Bottom of a removable 16 L ABS disinfectant tank, 1,000 a year. Datum: tank centre, at its lower rim; mm.
- Tank: 356×342 outside, corners cut by 21, wall 3, rim rebated inside, 1.8 wide and 3 high, which leaves a lip of 1.2. Moulded sizes scatter 0.15%.
- Mist tube in the centre: 75.3 outside, 70.3 bore, ends 3 up.
- Below: an open well, x −62 to 142, y ±57, corners R12. The lowered tank must find it, and drips from the tube must fall into it.
- Feed valve at (85,−33): 5 mm stem reaching 19 down; under the seal it widens in a cone, when shut from 5 at 2.6 up to 6.2 at 4.4 up. Its 14 mm soft seal closes downward at 4.8 up. A spring, 10 bore, pushes up from below against your part with 1 N; its cup's rim-side floor is 11 down when shut, and lift must end at 3.
- Push-on strainer cap over the valve, for a 28 mm seat.
- Flow wide open: about 0.6 L a minute.
- Set down on a table, the tank must not open its valve.

ABS matches the tank, so both bond with a gap-filling adhesive. The 3 mm plate fits the rebate with 0.7 mm to spare at each side. Two laps 12 mm high carry the bond: one inside the wall with a 0.9 mm gap, which takes up the scatter (0.15% of 356 is 0.5 mm in each moulding), and one round the mist tube with 0.4 mm, which centres the floor.

Underneath, a rib 8 mm deep enters the well with 0.5 mm of play. Fins sloping at 20 degrees lead it there. Four feet 30 mm long outreach the 19 mm stem, so on a table the valve stays shut. A skirt round the tube's opening sheds drips.

The valve closes on an 11 mm raised bead. Where the stem's hole ends, 3 up, the stem's cone is 5.27 mm across. With a sharp edge the hole would be 5.27 mm there too, so the cone would land before the soft seal is squeezed, and the valve could leak. That edge therefore has a chamfer of 0.5 mm at 45 degrees, which gives the seal about 0.5 mm to squeeze. Its guide fits inside the spring and ends 8 mm down, so the cup stops on it after 11 − 8 = 3 mm. A 9.2 × 2.2 mm slot across the stem's hole meters the flow. A 28 mm ring carries the strainer and holds back sediment.

The part in CadQuery (millimetres):

```python
"""Tank floor."""

import math
import cadquery as cq

CASE_X = 178
CASE_Y = 171
CASE_CORNER = 21
TANK_H = 228
WALL = 3
LINER = 2.5
CASE_DRAFT = 0.6
DRAFT = 1
WALL_R = 1.5
ROOT_R = 0.8
SEAT_R = 0.5
PIPE_D = 75
PIPE_DRAFT = 0.6
WELL = (-62, 142, -57, 57)
VALVE_X = 85
VALVE_Y = -33
STEM_D = 5
SEAT_BEAD = 1.8
GUIDE_L = 8
SEAT_D = 11
GUIDE_D = 9.4
FEED_SLOT = (9.2, 2.2)
STRAINER_SEAT = 28
TANK_FEET, TANK_FOOT_H, TANK_RIB, GUIDE_SLOPE, REBATE, MOULD_GAP = (88, 43), 30, 8, 20, 1.2, 0.5
LAP_H, LAP_T, LAP_GAP, TUBE_GAP = 12, 2.4, 0.9, 0.4  # bond lines of the tank's floor; the outer one takes up 0.15% of scatter in both mouldings
SIDES = (1, -1)


def tan(angle):
    return math.tan(math.radians(angle))


def corners(x, y, about=(0, 0)):
    return [(about[0] + i * x, about[1] + j * y) for i in SIDES for j in SIDES]


def boss(spots, d, z0, z1, draft=0):
    """Round bosses or holes, d across at z0, that narrow toward z1 by the draft."""
    ends = d / 2, d / 2 - abs(z1 - z0) * tan(draft)
    if draft:
        piece = cq.Solid.makeCone(*(ends if z1 > z0 else ends[::-1]), abs(z1 - z0))
    else:
        piece = cq.Solid.makeCylinder(d / 2, abs(z1 - z0))
    return (
        cq.Workplane("XY", origin=(0, 0, min(z0, z1)))
        .pushPoints(spots)
        .eachpoint(lambda spot: piece.moved(spot), useLocalCoordinates=True)
    )


def drafted(outline, z0, z1, draft):
    """A symmetrical outline, extruded from z0 to z1, that narrows toward z1."""
    piece = cq.Workplane("XY").placeSketch(outline).extrude(abs(z1 - z0), taper=draft)
    if z1 < z0:
        piece = piece.rotate((0, 0, 0), (1, 0, 0), 180)
    return piece.translate((0, 0, z0))


def tub(limits, radius, z0, z1, grow=0, draft=DRAFT):
    """A rounded box, within limits (x0, x1, y0, y1) and grow at z0, that narrows toward z1 by the draft."""
    x0, x1, y0, y1 = limits
    outline = cq.Sketch().rect(x1 - x0 + 2 * grow, y1 - y0 + 2 * grow).vertices().fillet(radius + grow)
    return drafted(outline, z0, z1, draft).translate(((x0 + x1) / 2, (y0 + y1) / 2, 0))


def level_edges(z, x=CASE_X - WALL, y=CASE_Y - WALL):
    """Selects the edges that lie level at z, within x and y of the middle; the floor's rim is outside the default."""
    return cq.selectors.BoxSelector((-x, -y, z - 0.1), (x, y, z + 0.1), boundingbox=True)


def around(size, x=0, y=0):
    return x - size[0] / 2, x + size[0] / 2, y - size[1] / 2, y + size[1] / 2


HERE = [(0, 0)]


def plan(inset, z0, z1, draft=DRAFT, radius=0):
    """A plate or rib with the tank's outline, that narrows toward z1."""
    outline = (
        cq.Sketch()
        .rect(2 * (CASE_X - inset), 2 * (CASE_Y - inset))
        .vertices()
        .chamfer(CASE_CORNER - inset * (2 - math.sqrt(2)))
        .reset()
    )
    if radius:
        outline = outline.vertices().fillet(radius).reset()
    return drafted(outline, z0, z1, draft)


def flue(z):
    """The radius of the tank's mist tube at a height."""
    return PIPE_D / 2 - (TANK_H - LINER - z) * tan(PIPE_DRAFT)


FLOOR_EDGE = REBATE + 0.7


def make_tank_floor():
    """Bonded in the tank by a lap inside the wall and a socket round the mist tube; its rib stands in the well below and locates the tank"""
    valve, middle = [(VALVE_X, VALVE_Y)], sum(WELL[:2]) / 2
    feet, rib, tube = corners(*TANK_FEET, (middle, 0)), MOULD_GAP + 0.3, flue(WALL) + LINER + TUBE_GAP

    fins = cq.Workplane("XY")  # they slope from the feet to the rib, and lead the tank to its seat
    for x, y in feet:
        fins = fins.union(
            tub((*sorted((x, WELL[1] - rib if x > middle else WELL[0] + rib)), y - 1.1, y + 1.1), 0.5, 0, -TANK_FOOT_H, draft=PIPE_DRAFT)
        ).union(
            tub((x - 1.1, x + 1.1, *sorted((y, math.copysign(WELL[3] - rib, y)))), 0.5, 0, -TANK_FOOT_H, draft=PIPE_DRAFT)
        )
    fins = fins.intersect(tub(WELL, 12, 0, -TANK_FOOT_H, TANK_RIB * tan(GUIDE_SLOPE) - rib, GUIDE_SLOPE))

    floor = (
        plan(FLOOR_EDGE, 0, WALL)
        .union(plan(WALL + LAP_GAP, WALL, WALL + LAP_H, CASE_DRAFT, radius=WALL_R + LAP_T))
        .cut(plan(WALL + LAP_GAP + LAP_T - 0.2, WALL + LAP_H, WALL, radius=WALL_R))
        .union(boss(HERE, 2 * (tube + LAP_T), WALL, WALL + LAP_H, DRAFT))  # it centres the floor
        .edges(level_edges(WALL))
        .fillet(ROOT_R)
        .cut(boss(HERE, 2 * (tube + LAP_H * tan(DRAFT)), WALL + LAP_H, WALL, DRAFT))
        .edges(level_edges(WALL, tube + 1, tube + 1))
        .fillet(SEAT_R)
    )
    floor = (
        floor.union(tub(WELL, 12, 0, -TANK_RIB, grow=-MOULD_GAP))
        .cut(tub(WELL, 12, -TANK_RIB, 0, grow=-MOULD_GAP - 1.8))
        .union(fins)
        .union(boss(feet, 12, 0, -TANK_FOOT_H, DRAFT))  # off its seat or the wrong way round, the tank stands on these with its valve shut
        .cut(boss(feet, 7.8, -TANK_FOOT_H, 0, DRAFT))
        .union(boss(HERE, 2 * flue(WALL) + 4, 0, -8, DRAFT))  # skirt against splashes
        .edges(level_edges(0))
        .fillet(ROOT_R)
    )
    return (
        floor.union(boss(valve, STRAINER_SEAT, WALL, WALL + 3))  # it carries the strainer and keeps sediment back
        .cut(boss(valve, STRAINER_SEAT - 4, WALL + 3, WALL, DRAFT))
        .union(boss(valve, SEAT_D + 2.8, WALL, WALL + SEAT_BEAD, 35))  # the valve's seat
        .cut(boss(valve, SEAT_D - 0.3, WALL + SEAT_BEAD, WALL, 15))
        .cut(boss(HERE, 2 * flue(WALL), WALL, -8, DRAFT))
        .union(boss(valve, GUIDE_D, 0, -GUIDE_L, PIPE_DRAFT))
        .cut(boss(valve, STEM_D + 0.5, -GUIDE_L, WALL, PIPE_DRAFT))
        .cut(boss(valve, STEM_D + 1.25, WALL, WALL - 0.5, 45))  # chamfer that clears the stem's cone, so that the seal is squeezed first
        .cut(tub(around(FEED_SLOT, VALVE_X, VALVE_Y), 0.5, 0, WALL, draft=PIPE_DRAFT))  # wide open, the slot passes 0.6 L a minute
        .cut(tub(around((GUIDE_D + 2, FEED_SLOT[1] + 0.2), VALVE_X, VALVE_Y), 0.5, -GUIDE_L, 0, draft=PIPE_DRAFT))
    )


result = make_tank_floor()
```
